Site staff test an 800 A or 1200 A breaker by pushing a button with a screwdriver. The push goes straight to the trip bar, deep in the case, beside live parts at up to 600 V.

Heights are from the trip bar's pad, on which the button stands. It passes a 5 mm hole in a circuit board between 37.1 and 38.8 mm. The cover's inner face is at 47.25 mm and its front at 56.75 mm, with a 7.4 mm hole between them. On the 800 A breaker the hole opens in a panel sunk 0.8 mm into the front. The button must not fall out through the cover, nor stand above its front. It goes into the cover from inside, before the board.

The stroke is up to 5.3 mm and takes up to about 26 N with the latch greased. The room is dry, at up to 40 °C. Allow for 8,000 a year.

This is a 56.25 mm plunger that has to insulate the user from the mechanism. I mould it in flame-retardant PBT with 30% glass.

A collar 8.6 mm across lies against the cover's inner face. It is wider than the 7.4 mm hole, so the button stays in. The collar is 2 mm thick, and with the button fully pressed it still clears the board by 1.2 mm.

Below the collar the stem is slim, from 4.3 mm down to 3.5 mm at the foot, because it must pass the 5 mm hole in the board. Above, it is about 7 mm thick to fill the cover's hole, and ends 0.5 mm below the front, which is 0.3 mm proud of the sunk panel. A round socket, 3.5 mm wide and 9.8 mm deep, keeps the screwdriver's tip from slipping off.

The mould parts under the collar. Both ends taper away from there by 0.5° a side, so the button leaves the two halves without slides.

CAD program (build123d, mm):

```python
"""Large test button. Stands on the trip bar, whose ledge ends its stroke; its collar keeps it in the cover."""

from math import radians, sin, tan
from types import SimpleNamespace as Sizes
from build123d import *

INCH = 25.4
MODULE = 1.375 * INCH
DRAFT = 0.5
SIDES = (-1, 1)
DECK_T = 9.53
LINER_T = 0.25
TRIP_BAR = (25, 18)
BRIDGE = 35
LEVER_T = 3.5
SPRING_TILT = 9.5
RECOCKED = 16
THROW = 16.5
CAM_W = 2.6
PLAY = 0.1
FACE_D = 267  # the breakers' faces stand just proud of their covers
CEILING = 9.5
BUTTON_COLLAR = 2
LUG_TIER = 31.75


class Frame(Sizes):
    """One size of three-pole breaker: X from line to load end with 0 at the handle, Z from its back."""

    def __init__(self, **sizes):
        super().__init__(**sizes)
        self.poles = (self.pitch, 0, -self.pitch)
        self.walls = [s * self.pitch / 2 for s in SIDES]
        self.parting = self.axis + TRIP_BAR[1] * self.k
        self.strap_top, self.load_top = self.floor + self.strap_t, self.floor + self.load_t
        self.lever_top = self.parting + (LEVER_T * self.k if self.sensor else 0)
        self.reset = RECOCKED if self.sensor else THROW
        self.inside = self.pitch + self.chamber
        self.cams = [s * (self.cheek + self.sheet + 0.2 + CAM_W * self.k / 2) for s in SIDES]
        self.trip_seat = ((TRIP_BAR[0] + self.trip_arm) * self.k, 1.9 * self.k - self.inside)
        self.back = FACE_D - self.depth
        self.deck = self.back - LINER_T - DECK_T
        self.spring_reach = BRIDGE - (self.main_spring[0] / 2 * sin(radians(SPRING_TILT)) + PLAY) / self.k

    def point(self, p, y=0):
        return p[0] * self.k, y, self.axis + p[1] * self.k

    def scaled(self, origin, *points):
        return [((x - origin[0]) * self.k, (z - origin[1]) * self.k) for x, z in points]


LARGE = Frame(
    name="Large", amps=800, k=1.5, pitch=2 * MODULE, width=209, depth=140, ends=(-205, 201), cavity=(-124, 123), chamber=30, pocket=28.5,
    wall=5, floor=13, axis=51, shield=46, handle_w=52, bosses=[(-76, 35), (47, 45), (140, 35)], boss=12.5, case_screw=(4.8, 25), screw_seat=12,
    mount=186, mount_screw=(6, 100), sheet=2.66, yoke_t=3.04, link=3.04, pin=6, cheek=20.5, housing=17.5, frame_screw=(5, 10),
    pins=dict(frame=45, yoke=55, knee=40, link=8, arm=35), trunnion=10, anchor=-10, peg=10.5, wipe=2.1,
    main_spring=(15.3, 2.8), spring_y=12.4, contact_spring=(16, 3, 21), trip_spring=(5, 0.5, 14), trip_arm=10,
    terminal=-178, bolt=12, bolt_length=35, block=(38.1, 44.45), strap_t=12.7, load_t=12.7, line_w=44.45, load_w=44.45, shunt=(34, 10, 2), loop=(46, 51), weld=57,
    contact=-66, tip=(20, 24, 3), arm_t=25, fingers=(0,), lug_x=148, lug=(2 * LUG_TIER, 54, 88), bore=22, wire_screw=20, lug_bolt=(10, 35),
    chute=26.5, chute_end=-58, chute_top=106, plate_t=2.66, plate_z=30.5, plate_pitch=5.5, notch=-84,
    sensor=Sizes(x=92, bar=44.45, stack=26, limb=7.5, window=32, coil=16, leads=(140, 110, 105)), partition=(57.8, 61.2),
    levers=[(78, 0), (66, -32), (78, -58)], bail=26.6, kick=35, button_d=7, board_rests=[(83, 14.5), (114, -18)])
UP = (Align.CENTER, Align.CENTER, Align.MIN)
CUT = Mode.SUBTRACT


def posts(points, diameter, z0, z1, mode=Mode.ADD):
    """Moulded round posts or wells, of this diameter at their narrow end z1."""
    with Locations(*(Plane((x, y, z0), x_dir=(1, 0, 0), z_dir=(0, 0, z1 - z0)).location for x, y in points)):
        Cone(diameter / 2 + abs(z1 - z0) * tan(radians(DRAFT)), diameter / 2, abs(z1 - z0), align=UP, mode=mode)


BUTTON_GUIDE = 17


def button_stop(f):
    """The height at which a test button's collar meets the cover."""
    return f.depth - CEILING - (0 if f.sensor else BUTTON_GUIDE)


def button_collar(f):
    """Height above its foot, and radius, of the underside of a test button's collar."""
    return button_stop(f) - f.lever_top - BUTTON_COLLAR, f.button_d / 2 + 0.8


f = LARGE

length, (collar, radius), stem = f.depth - 0.5 - f.lever_top, button_collar(f), f.button_d / 2
with BuildPart() as button:
    posts([(0, 0)], stem, collar, 0)
    posts([(0, 0)], 2 * radius, collar, collar + BUTTON_COLLAR)
    posts([(0, 0)], f.button_d - 0.1, collar, length)
    if f.sensor:
        posts([(0, 0)], stem, length, collar + 0.6 * BUTTON_COLLAR, CUT)  # takes the tip of a screwdriver

result = button.part
```
